A toy drone lands on four hard plastic legs that would scratch tables and pass on every knock. This part goes on the end of each leg.
- The leg ends in a round peg, 3.6 mm thick at the shoulder and 3.5 mm near its tip, where it is chamfered to 2.6 mm.
- The peg is 5.2 mm long. The shoulder above it is 4.8 mm across.
- The peg's end must stand 2.0 mm above the floor, which sets the ground clearance.
- Worst landing: 20 N upward on a single leg.
- It is pushed on by hand, without glue, and must not drop off in flight.
- 400,000 a year.

A soft, stretchy material does both jobs here: it cushions the landing and grips the peg. I mould it in TPE, as a small cap 7.2 mm high, which is the 2.0 mm under the peg plus the peg's own 5.2 mm.

The hole is about 0.2 mm smaller than the peg between its mouth and the peg's chamfer, so the foot holds by its own stretch. Its mouth widens to 3.8 mm, to start it on the peg by hand. Being soft, it also pulls off the mould's core pin without trouble.

The underside is a half ball, 5.7 mm across, so it meets the floor in the same way however the drone leans. Above that widest line, where the mould parts, the sides draw in to 5.1 mm and end close to the leg's shoulder. In the worst landing the peg's end presses with 20 N on 5.3 mm², or 3.8 MPa. The 2 mm of TPE below will squash well down, and the rim under the shoulder then takes a share.

The part in build123d (millimetres):

```python
"""Foot."""

from build123d import *

FOOT_D, FOOT_H = 5.7, 7.2
PEG_D, PEG_Z = 3.6, 2  # the leg's peg in the foot

r = FOOT_D / 2
with BuildPart() as foot:
    with BuildSketch(Plane.XZ):
        with BuildLine():
            RadiusArc((0, 0), (r, r), -r)
            TangentArc((r, r), (r - 0.3, FOOT_H), tangent=(0, 1))
            Polyline((r - 0.3, FOOT_H), (PEG_D / 2 + 0.1, FOOT_H), (PEG_D / 2 - 0.1, FOOT_H - 0.4), (PEG_D / 2 - 0.15, PEG_Z), (0, PEG_Z), (0, 0))
        make_face()
    revolve(axis=Axis.Z)

result = foot.part
```
